Once a year a finger presses this button to prove that a circuit breaker trips. It must stand out from a dark grey cover. Heights start at the floor of its well.
- Well: round, 6.2 mm wide, 9 mm deep. Its floor is 2 mm thick, with a slot of 3.9 x 1.8 mm.
- Return spring: on the floor, 5.4 mm outside and 4.5 mm inside diameter. It is 14.5 mm long at rest and pushes with 1.4 N.
- Trip bar: a finger below the slot, its top at -4.8 mm. About 1 mm of travel trips the breaker; 2.5 mm is the most it may get.
- Front cover: outer face at 18 mm, window 5.6 x 4.3 mm. The cover swings open for service, and the button must then stay in its well.
- Up to 20 N from the finger; -25 to 70 °C; live parts nearby.
- 100,000 a year.

Live parts nearby call for an insulating button, and one that stays put needs a snap. Polycarbonate does both, and is moulded red right through.

The stem, 3.6 x 1.5 mm, is keyed by the slot in the well's floor. A split 13 mm long parts it into two legs with 0.55 mm barbs. Each leg bends in by 0.4 mm on the way through: 1.5 x 1.15 x 0.4 / 10.7² = 0.6 % strain, which polycarbonate takes easily. The barbs then catch under the floor and hold the button against its spring.

At rest the tip stands 0.5 mm off the trip bar. A shoulder stops the stroke at 2.4 mm, so the bar can move 1.9 mm: enough to trip, and within its limit.

The head stands 2.4 mm out of the cover. A collar below it seats the spring, and the shank, 3.6 x 2.6 mm, passes inside the coils. Moulded lying flat, the barbs and the split need no slide.

The head stands out by its whole stroke, so that a finger can use all of it. A fingertip hardly enters the 5.6 x 4.3 mm window, so it stops about level with the cover. By then this head has moved the bar 2.4 - 0.5 = 1.9 mm; one that stood out by 0.8 mm would move it only 0.8 - 0.5 = 0.3 mm of the 1 mm that trips. From the cover's face up, the head's two 5.2 mm wide sides each lean in by 0.7 mm. Upright, they would overlap the window's edge by nearly 0.5 mm as the cover swings open, and catch on it.

The part in OpenSCAD (millimetres):

```openscad
// Trip button. It lies flat, its head toward +y and the well's floor at y = 47. The split stem keys it, and its barbs snap under the floor of the well.

$fn = 96;

BUTTON_W = 5.2;
BUTTON_L = 3.6;
BUTTON_TOP = 67.4;
BAND_Z = 65;  // the cover's outer face
BUTTON_STROKE = 2.4;
BUTTON_FLOOR = 47;
BUTTON_COLLAR = 61.5;
STEM_W = 3.6;
STEM_T = 1.5;
BARB = 0.55;
BARB_Z = BUTTON_FLOOR - 2;
TRIP_BAR = [-29, 41];
FINGER_T = 2.4;

CORNER_R = 0.6;
HEAD_LEAN = 0.7;  // of each wide side, so that the cover's window swings past
EDGE_R = 0.3;
SLOT_L = 26;
SLOT_W = 1.3;
eps = 0.01;

tip = TRIP_BAR[1] + FINGER_T / 2 + 0.5;
shoulder = BUTTON_FLOOR + BUTTON_STROKE;
side = STEM_W / 2;

// one corner post of the head, its top edge rounded
module head_corner(h) {
    rotate_extrude()
        polygon(concat(
            [[0, 0], [CORNER_R, 0]],
            [for (a = [0:3.75:90])
                [CORNER_R - EDGE_R + EDGE_R * cos(a), h - EDGE_R + EDGE_R * sin(a)]],
            [[0, h]]
        ));
}

// upright to the cover's face; from there up the two wide sides lean in
module head() {
    translate([0, BUTTON_COLLAR, 0])
        rotate([-90, 0, 0])
            hull()
                for (x = [-1, 1], y = [-1, 1])
                    translate([x * (BUTTON_W / 2 - CORNER_R), y * (BUTTON_L / 2 - CORNER_R), 0]) {
                        cylinder(r = CORNER_R, h = BAND_Z - BUTTON_COLLAR);
                        translate([0, -y * HEAD_LEAN, 0])
                            head_corner(BUTTON_TOP - BUTTON_COLLAR);
                    }
}

module half_stem() {
    polygon([
        [0, shoulder + eps], [0, tip], [side, tip],
        [side + BARB, BARB_Z - 0.3], [side + BARB, BARB_Z],
        [side, BARB_Z], [side, shoulder + eps]
    ]);
}

module slot() {
    hull()
        for (s = [-1, 1])
            translate([0, tip + s * (SLOT_L - SLOT_W) / 2])
                circle(d = SLOT_W);
}

difference() {
    union() {
        head();

        // the spring's seat
        translate([-BUTTON_W / 2, BUTTON_COLLAR, -(BUTTON_L + 2) / 2])
            cube([BUTTON_W, 1.2, BUTTON_L + 2]);

        // shank and stem
        translate([-side, shoulder, -(STEM_T + 1.1) / 2])
            cube([STEM_W, BUTTON_COLLAR - shoulder + eps, STEM_T + 1.1]);
        linear_extrude(STEM_T, center = true) {
            half_stem();
            mirror([1, 0]) half_stem();
        }
    }

    linear_extrude(2 * STEM_T, center = true)
        slot();
}
```
